A tether clamp sits on a soft plastic beam, and something below the beam has to take its pull into the crawler's two side plates. These are 8 mm thick with inner faces at y = ±116 mm from the centre line; each can spare an opening up to 17 mm square, and other parts begin just outside them at y = ±124. Two M5 screws come down through the beam at y = -57 and -109 and pull up with 1 kN each, in sea water; the crawler needs one, so 30 a year.

This is a beam on two supports with the load near one end. The far support carries (11 + 63) / 240 x 1,000 = 308 N, so the bending moment at the screw at y = -57 is 308 x 177 = 54.6 N m.

A 15 mm square bar of 6061-T6, less its 5 mm threaded hole, has a section modulus of 10 x 15² / 6 = 375 mm³. That gives 145 MPa against a yield of about 276. A 12 mm bar would reach 325 MPa and bend for good.

The bar is sawn to 247 mm. It reaches 7.5 mm into each 8 mm plate and stops 0.5 mm short of what lies outside, so it is captive and needs no fastening of its own. The two M5 threads go right through the 15 mm.

The model, in CadQuery:

```python
"""Anchor bar."""

import cadquery as cq

PLATE, INNER_Y = 8, 116
POD_Y = INNER_Y + PLATE
CLAMP_AT = (-182, -83)
CLAMP_SCREWS = 26
ANCHOR = 15
ANCHOR_END = POD_Y - 0.5
ANCHOR_HOLES = [(0, CLAMP_AT[1] + side * CLAMP_SCREWS) for side in (1, -1)]

bar = (
    cq.Workplane("XY")
    .box(ANCHOR, 2 * ANCHOR_END, ANCHOR)
    .edges("|Y")
    .fillet(0.5)
)

# clamp plate screws; threads are plain, at their major diameter
bar = (
    bar.copyWorkplane(cq.Workplane("XY", origin=(0, 0, ANCHOR / 2)))
    .pushPoints(ANCHOR_HOLES)
    .hole(5)
)

result = bar
```
